- Covers one motor lead along the top of a drone's arm, against grass, knocks and chafing.
- Lead: 2.3 mm across over soft silicone. The cover should go on from the side, as soft silicone drags in a long bore.
- Arm: a tube 20 mm wide, its corners rounded to 1.5 mm, which leaves a flat 17 mm wide on top. Measured from the hinge, the straight run to cover goes from 34 to 102 mm. Each arm has two such leads, 7.4 mm either side of the middle.
- A cable tie 2.5 mm wide sits at 25.5 mm and must stay free.
- No load beyond handling. Outdoors, up to 40 °C.
- 1,200 a year, at very low cost.

A constant section sawn from a long profile is the cheapest answer, so the guard is a 68 mm length of PVC profile with no other work on it. That fills the straight run and leaves the tie free.

The section is 3.8 mm wide and high: round on top, so grass slides off, and flat below for bonding to the tube. Its 2.8 mm bore gives the lead 0.5 mm of play.

A 1.8 mm slit runs along the flat side. It is narrower than the lead, so the guard is pressed on from the side, the silicone gives, and the lead stays in while the glue is applied. Once the guard is bonded down, the tube closes the slit. A land 1 mm wide on each side of it takes the adhesive. The inner land lies wholly on the flat. The outer one runs from 8.3 to 9.3 mm off the arm's middle, and the flat ends at 8.5 mm, so 0.8 mm of it hangs over the tube's rounded corner, with a gap that grows to 0.23 mm. The adhesive must therefore be one that fills gaps, such as a thickened epoxy, and not a thin one.

CAD program (FreeCAD, mm):

```python
"""Front guard. x = 0 at its end nearest the hinge, 34 mm out from it; z = 0 on the bore's axis, 1.9 mm above the tube."""

import math

import FreeCAD as App
import Part
from FreeCAD import Vector

FRONT_REACH = 158
GUARD_W = 3.8
GUARD_BORE = 2.8
GUARD_START = 34
GUARD_SHORT = 56
GUARD_SLIT = 1.8  # it is pressed onto its lead before it is bonded down


def guard_section():
    r = GUARD_W / 2
    bore_r = GUARD_BORE / 2
    slit = GUARD_SLIT / 2
    slit_z = -math.sqrt(bore_r**2 - slit**2)  # where the slit meets the bore

    outer = Part.Arc(Vector(0, r, 0), Vector(0, 0, r), Vector(0, -r, 0))
    left = Part.makePolygon([
        Vector(0, -r, 0),
        Vector(0, -r, -r),
        Vector(0, -slit, -r),
        Vector(0, -slit, slit_z),
    ])
    bore = Part.Arc(Vector(0, -slit, slit_z), Vector(0, 0, bore_r), Vector(0, slit, slit_z))
    right = Part.makePolygon([
        Vector(0, slit, slit_z),
        Vector(0, slit, -r),
        Vector(0, r, -r),
        Vector(0, r, 0),
    ])
    return Part.Face(Part.Wire([outer.toShape()] + left.Edges + [bore.toShape()] + right.Edges))


reach = FRONT_REACH

guard = guard_section().extrude(Vector(reach - GUARD_START - GUARD_SHORT, 0, 0))

result = guard
Part.show(result)
```
